Back half of a toy robot's torso. It closes on the front half and holds neck, arms and legs. Datum: middle of the seam plane, z up, mm.

- Neck post, upright on the seam: flats 7.4 apart from z 10.7 to 12.5, with a 10.4 flange below. It must not turn.
- Shoulder pegs, 5 across: axes pass x ±19.5, z 9 and rise 20° outward. Collar backs lie 5.8 inboard of those points, and 7.2 heads 3.1 further in. They turn with friction.
- Hip studs: 5 stems along x at z −12. One flat tail, 1.6 thick, lies in this half across the middle. A 2.2 notch in its lower edge fits round the lower screw, which keeps the stud from pulling out.
- Front half: pilots for 2 mm screws at z −5.7 and −14.2, the upper with a 3.1 spigot 0.7 high.
- Back panel: 6.2 boss at z −5.7 ending 9.8 behind the seam, 2.2 peg at z 2.
- Load: 70 N pull on any limb.
- The toy should feel heavy.
- 200,000 a year.

Weight and thin strong walls point to zinc, die cast at this volume. The shell is 0.8 mm thick, its bosses have 2° of draft, and it thickens where something is held.

Each shoulder has a 3 mm wall between collar and peg head. The head bears on about 17 mm² round the bore, so 70 N gives 4 MPa. The bore grips the peg by 0.08 mm over 1.6 mm of its length and runs clear elsewhere. The gripping seat flares toward the seam, so the peg can be laid in.

The neck's flats sit between jaws 7.32 apart, which stops the post turning.

The hip tail is the risk: if it bottomed first, the seam would stay open and the other joints would go loose. Its notch is therefore deeper than the tail, with a rib 0.25 high that reaches 0.04 into it and crushes as the screws tighten.

The lower screw sits in its own well, 5 mm from the seam. The upper one clamps through the back panel's boss, so it holds panel and torso together.

CAD program (CadQuery, mm):

```python
"""Torso rear."""

import math
import cadquery as cq

SKIN_DRAFT, DRAFT, ZINC_DRAFT = 1.5, 1, 2
GAP, PLAY = 0.1, 0.2  # on each side of covers and journals; across pegs, spigots and bores
CLEAR_D = 2.3
WELL_D = 4.2
BOSS_D = 4
SPIGOT_D, SPIGOT_H = 3.1, 0.7  # on screw bosses, locates the other half
GRIP = 0.08
SEAT_FLARE = 18
NECK_Z = 75.4
NECK_FLANGE_D = 10.4
NECK_DOWN = 2.6
NECK_FOOT_D = 8.4
NECK_FLATS = 7.4
NECK_FLATS_L = 1.7
TORSO_Z = 62
ZINC_WALL = 0.8
ZINC_FILLET = 0.4
ZINC_WELL_BOSS_D = 5.8
TORSO_BOX = (-13.8, 13.8, -17.8, 13.2)  # u0, u1, v0, v1 at the parting
TORSO_CORNERS = (3.1, 3.1, 3.8, 3.8)  # fullness at top right, top left, bottom left, bottom right: 2 is an ellipse, 6 nearly square
TORSO_DEPTH = 14.8
TORSO_FULL = (2.9, 2.9, 2.9, 2.8)  # fullness along the depth, on the sides u0, u1, v0, v1
TORSO_TIP = (0, 0)  # u, v of the crown
TORSO_WIDEST = (0, 4)  # u, v at which the outline is highest and widest
TORSO_WAIST = 0.54  # share by which it narrows toward its lower end
KNOB_R, KNOB_IN, SHOULDER_WALL = 7.6, 5.5, 3
SPINE_W, SPINE_H, SPINE_DENT = 6.2, 0.25, (3.8, 1.4, 6.8)
BUMP_AT, BUMP_R = (7.3, 11.7, -5.3), 2.3
TORSO_SCREWS = {"upper": (-5.7, 11, 16), "lower": (-14.2, 5, 12)}  # z, seat, length
CHEST_PEG_D = 2.2
PANEL_BOSS_D, PANEL_FLOOR, PANEL_PEG_Z = 6.2, 1.2, 2
SHOULDER_X, SHOULDER_Z, SHOULDER_TILT = 19.5, 71, 20
COLLAR_FACE = 3.25
COLLAR_BACK = 5.8
FACE_CONE = 0.15
PEG_D = 5
PEG_HEAD_D = 7.2
PEG_LAND = 1.6
HIP_X, SPLAY, THIGH_L, SHIN_L, ANKLE_Z = 13.8, 3.5, 7.6, 19.6, 22.9
HIP_Z = ANKLE_Z + (THIGH_L + SHIN_L) * math.cos(math.radians(SPLAY))
HIP_STEM_D = 5
HIP_NECK, HIP_NECK_L, HIP_BOSS_D = 5.45, 2, 7.2
HIP_TAIL_T, HIP_LAP, HIP_WEB_T = 1.6, 2.6, 1.2  # the studs' flat tails lap on the lower torso screw
CRUSH_RIB_H, CRUSH_RIB_TIP = 0.25, 0.1  # one in each torso half grips the tails

BEHIND = cq.Workplane("XY").box(80, 40, 80, centered=(True, False, True))  # all that lies behind the seam


def tan(degrees):
    return math.tan(math.radians(degrees))


def inset(box, by):
    return box[0] + by, box[1] - by, box[2] + by, box[3] - by


def outline(box, height):
    """The torso's outline, fitted into box at a height over the seam."""
    u0, u1, v0, v1 = TORSO_BOX
    um, vm = TORSO_WIDEST
    points = []
    for k in range(28):
        turn = (k + 0.5) / 28 * 2 * math.pi
        turn += 0.07 * math.sin(4 * turn)  # closer together at the corners
        c, s, n = math.cos(turn), math.sin(turn), TORSO_CORNERS[k // 7]
        c, s = (w * (abs(c) ** n + abs(s) ** n) ** (-1 / n) for w in (c, s))
        u = um + c * (u1 - um if c > 0 else um - u0) * (1 - TORSO_WAIST * max(-s, 0) ** 1.7)
        v = vm + s * (v1 - vm if s > 0 else vm - v0)
        across = box[0] + (u - u0) / (u1 - u0) * (box[1] - box[0])
        up = box[2] + (v - v0) / (v1 - v0) * (box[3] - box[2])
        points.append(cq.Vector(-across, height, up))
    ring = points * 3

    def way(k):
        return ((ring[k + 1] - ring[k - 1]) * 8 - (ring[k + 2] - ring[k - 2])) * (1 / 12)

    return cq.Wire.assembleEdges([
        cq.Edge.makeSpline(ring[k:k + 15], tangents=[way(k), way(k + 14)], parameters=list(range(15)), scale=False)
        for k in (7, 21)
    ])


def skin(wall=0.0):
    """The torso as one loft, with draft from the parting on. With wall: the room inside it, which reaches past the parting; a negative wall grows it."""
    box, depth = inset(TORSO_BOX, wall), TORSO_DEPTH - wall
    mean, count, rows = sum(TORSO_FULL) / 4, 12, []
    for k in range(-1 if wall > 0 else 0, count):
        turn = math.radians(80) * k / (count - 1)
        rise = math.sin(turn) * (math.cos(turn) ** mean + abs(math.sin(turn)) ** mean) ** (-1 / mean)
        sides = inset(box, tan(SKIN_DRAFT) * rise * depth)
        sides = [
            TORSO_TIP[i // 2] + (side - TORSO_TIP[i // 2]) * (1 - max(rise, 0) ** n) ** (1 / n)
            for i, (side, n) in enumerate(zip(sides, TORSO_FULL))
        ]
        rows.append(outline(sides, rise * depth))
    return cq.Workplane(obj=cq.Solid.makeLoft(rows))


def post(z, d, start, end, taper=0.0, x=0):
    """A round boss, peg or hole square to the seam: d across at start, widening by the angle taper toward end."""
    length = abs(end - start)
    at, way = cq.Vector(x, start, z), cq.Vector(0, math.copysign(1, end - start), 0)
    if taper:
        return cq.Workplane(obj=cq.Solid.makeCone(d / 2, d / 2 + tan(taper) * length, length, at, way))
    return cq.Workplane(obj=cq.Solid.makeCylinder(d / 2, length, at, way))


def block(box, start, end, taper=0.0, radius=0):
    """An oblong x0, x1, z0, z1, drawn square to the seam from start to end, narrowing by the angle taper."""
    x0, x1, z0, z1 = box
    shape = cq.Sketch().rect(x1 - x0, z1 - z0)
    if radius:
        shape = shape.vertices().fillet(radius)
    way = math.copysign(1, end - start)
    plane = cq.Plane(origin=((x0 + x1) / 2, start, (z0 + z1) / 2), xDir=(-way, 0, 0), normal=(0, way, 0))
    return cq.Workplane(plane).placeSketch(shape).extrude(abs(end - start), taper=taper)


def turned(profile):
    """The body of revolution of a profile of (along, radius) points about the x axis."""
    return cq.Workplane("XZ").polyline(profile).close().revolve(360, (0, 0, 0), (1, 0, 0))


def saddle(d, start, end):
    """A split seat along x that grips a journal of d. Its mouths flare toward the seam"""
    r, flare = (d - GRIP) / 2, math.radians(SEAT_FLARE)
    u, v, mouth = r * math.cos(flare), r * math.sin(flare), r / math.cos(flare)
    return (
        cq.Workplane("YZ", origin=(start, 0, 0))
        .moveTo(v, u)
        .lineTo(0, mouth)
        .lineTo(-v, u)
        .threePointArc((-r, 0), (-v, -u))
        .lineTo(0, -mouth)
        .lineTo(v, -u)
        .threePointArc((r, 0), (v, u))
        .close()
        .extrude(end - start)
    )


def both_sides(shape):
    return shape.union(shape.rotate((0, 0, 0), (0, 0, 1), 180))


def at_shoulders(shape):
    return both_sides(
        shape.rotate((0, 0, 0), (0, 1, 0), -SHOULDER_TILT).translate((SHOULDER_X, 0, SHOULDER_Z - TORSO_Z))
    )


def at_hips(shape):
    return both_sides(shape.translate((0, 0, HIP_Z - TORSO_Z)))


def shoulder_seats():
    """Notches in the seam for the shoulder pegs"""
    seat, r, head = -COLLAR_BACK - SHOULDER_WALL, (PEG_D + PLAY) / 2, PEG_HEAD_D / 2 + 0.3
    shoulder = (
        turned([(seat - 2.2, 0), (seat - 2.2, head), (seat - FACE_CONE, head), (seat, r), (seat, 0)])
        .union(saddle(PEG_D, seat, seat + PEG_LAND))
        .union(turned([(seat + PEG_LAND, 0), (seat + PEG_LAND, r + 0.05), (-COLLAR_FACE, r + 0.15), (-COLLAR_FACE, 0)]))
    )
    return at_shoulders(shoulder)


def neck_seat():
    """Notch in the seam for the neck post"""
    under, flange, flats = NECK_Z - TORSO_Z - NECK_DOWN, NECK_FLANGE_D / 2 + 0.3, (NECK_FLATS - GRIP) / 2
    sides = cq.Workplane("XY").rarray(1, flats + 5, 1, 2).rect(10, 5 - flats).extrude(under + NECK_FLATS_L)
    rim = (
        cq.Workplane("XZ")
        .polyline([(0, under - 2), (flange, under - 2), (flange, under - FACE_CONE), (NECK_FOOT_D / 2 + PLAY, under), (0, under)])
        .close()
        .revolve(360, (0, 0, 0), (0, 1, 0))
    )
    return (
        cq.Workplane("XY", origin=(0, 0, under - 1))
        .circle((NECK_FOOT_D + PLAY) / 2)
        .extrude(6)
        .cut(sides)
        .union(rim)
    )


def tail_seat():
    """The hip studs' tails lie in two such notches. A rib on each floor crushes on them, so that the screws draw the seam shut"""
    z, screw = HIP_Z - TORSO_Z, TORSO_SCREWS["lower"][0]
    tip, foot = HIP_TAIL_T - GRIP / 2, CRUSH_RIB_TIP / 2 + CRUSH_RIB_H
    notch = block(
        (-HIP_LAP - 0.6, HIP_LAP + 0.6, screw - CLEAR_D / 2 - 0.4, z + HIP_STEM_D / 2 + GAP),
        0, tip + CRUSH_RIB_H, ZINC_DRAFT, 0.6,
    )
    rib = block((-foot, foot, screw + CLEAR_D / 2 + GAP, z + HIP_STEM_D / 2), tip + CRUSH_RIB_H, tip, 45)
    return notch.cut(rib)


def wedge(x, half):
    """All that lies beyond x, within half of the axis, with draft both ways from the seam."""
    lean = tan(ZINC_DRAFT) * 16
    return (
        cq.Workplane("XY", origin=(0, 0, -half))
        .polyline([(x - lean, -16), (x + 8, -16), (x + 8, 16), (x - lean, 16), (x, 0)])
        .close()
        .extrude(2 * half)
    )


def torso_room(bosses):
    """The room inside the shell, with rounded roots where walls and bosses meet the skin."""
    hip_z, inner, top = HIP_Z - TORSO_Z, HIP_X - HIP_NECK - HIP_NECK_L, NECK_Z - TORSO_Z - NECK_DOWN
    lean = tan(ZINC_DRAFT) * 16
    neck_wall = block((-6.1 - lean, 6.1 + lean, top - lean - 0.2, top + 6), 14, -2, ZINC_DRAFT)
    hip_wall = block((inner - lean - 0.2, 14, hip_z - 8, hip_z + HIP_BOSS_D / 2 - 0.2 + lean), 14, -2, ZINC_DRAFT)
    web = block((-HIP_WEB_T / 2 - lean / 2, HIP_WEB_T / 2 + lean / 2, lower, upper), 15, -1, ZINC_DRAFT / 2)
    room = (
        skin(ZINC_WALL)
        .cut(at_shoulders(wedge(-COLLAR_BACK - SHOULDER_WALL, 9)))
        .cut(neck_wall)
        .cut(hip_wall.mirror("YZ", union=True))
        .cut(web)
    )
    for boss in bosses:
        room = room.cut(boss)
    room = room.intersect(BEHIND)
    wall = room.faces("%BSPLINE").edges().vals()
    roots = [
        e for e in room.faces("not %BSPLINE").edges().vals()
        if GAP < e.positionAt(0.5).y < TORSO_DEPTH - 1 and any(e.isSame(w) for w in wall)
    ]
    return room.newObject(roots).fillet(ZINC_FILLET)


def torso_half(bosses):
    """The shell, with the seats of neck, shoulders and hips."""
    inner, rim = HIP_X - HIP_NECK - HIP_NECK_L, math.sqrt(KNOB_R ** 2 - KNOB_IN ** 2)
    knob = (
        cq.Workplane("XY")
        .moveTo(-COLLAR_BACK - KNOB_IN - KNOB_R, 0)
        .lineTo(-COLLAR_BACK, 0)
        .lineTo(-COLLAR_BACK, PEG_D / 2)
        .lineTo(-COLLAR_BACK - FACE_CONE, rim)
        .radiusArc((-COLLAR_BACK - KNOB_IN - KNOB_R, 0), -KNOB_R)
        .close()
        .revolve(360, (0, 0, 0), (1, 0, 0))
    )
    hip_boss = turned([
        (inner - 1.5, 0),
        (inner - 1.5, HIP_BOSS_D / 2),
        (HIP_X - HIP_NECK - 2 * FACE_CONE, HIP_BOSS_D / 2),
        (HIP_X - HIP_NECK + FACE_CONE, 0),
    ])
    hip_seat = saddle(HIP_STEM_D + PLAY, HIP_LAP + PLAY, HIP_X - HIP_NECK + 2)
    spine = block((-SPINE_W / 2 - 0.3, SPINE_W / 2 + 0.3, 1, NECK_Z - TORSO_Z - 1.2), 4, 18, ZINC_DRAFT)
    return (
        skin(-SPINE_H)
        .intersect(spine)
        .union(skin())
        .union(at_shoulders(knob).intersect(BEHIND))
        .union(at_hips(hip_boss).intersect(BEHIND))
        .cut(torso_room(bosses))
        .cut(shoulder_seats())
        .cut(neck_seat())
        .cut(at_hips(hip_seat))
        .cut(tail_seat())
    )


def pelvis_ramp():
    """Opens the side of the lower screw well where its wall would run out to a feather edge"""
    r, start = WELL_D / 2 - 0.15, lower_seat + 0.05
    points = [(r, start, 0), (r + 0.3, start + 20, 0), (-r - 0.3, start + 20, 0), (-r, start, 0)]
    face = cq.Face.makeFromWires(cq.Wire.makePolygon([cq.Vector(*p) for p in points], close=True))
    face = face.fillet2D(r - 0.1, face.Vertices())
    return cq.Workplane(obj=cq.Solid.extrudeLinear(face, cq.Vector(0, 0.7, -7))).translate((0, 0, lower))


def bumps():
    """Two studs that flank the back panel."""
    x, y, z = BUMP_AT
    left, right = (
        post(z, 2 * BUMP_R - 1.4, y + BUMP_R, 6, 4, x=side).faces(">Y").edges().fillet(1.2)
        for side in (x, -x)
    )
    room = skin(ZINC_WALL / 2)
    return left.cut(room).union(right.cut(room))


(upper, upper_seat, _), (lower, lower_seat, _) = TORSO_SCREWS.values()
floor = upper_seat - PANEL_FLOOR
bosses = [
    post(upper, BOSS_D + 0.5, -1, 15, ZINC_DRAFT),
    post(upper, PANEL_BOSS_D + 2 * (ZINC_WALL + GAP), floor - ZINC_WALL, 15, ZINC_DRAFT),
    *(
        block((-r, r, -22, lower + r), 14, end, ZINC_DRAFT, r - 0.2)
        for r, end in ((ZINC_WELL_BOSS_D / 2 + 0.4, lower_seat - 1), (BOSS_D / 2 + 0.7, -1))
    ),
]
dent_w, dent_h, dent_z = SPINE_DENT
dent = block((-dent_w / 2, dent_w / 2, dent_z - dent_h / 2, dent_z + dent_h / 2), 1, TORSO_DEPTH + 2, radius=0.6).cut(skin(0.2))

rear = (
    torso_half(bosses)
    .union(bumps())
    .cut(dent)
    # back panel's boss and its screw
    .cut(post(upper, PANEL_BOSS_D + 2 * GAP, floor, 16, ZINC_DRAFT))
    .cut(post(upper, CLEAR_D - 0.1, floor, 0, DRAFT))
    # lower screw well, cored from both ends
    .cut(post(lower, WELL_D, lower_seat, 16, ZINC_DRAFT))
    .cut(post(lower, CLEAR_D, lower_seat, 0, DRAFT))
    .cut(pelvis_ramp())
    # spigot and panel peg
    .cut(post(upper, SPIGOT_D + PLAY, 0, SPIGOT_H + PLAY, -10))
    .cut(post(PANEL_PEG_Z, CHEST_PEG_D + PLAY, 12, 16))
)

result = rear
```
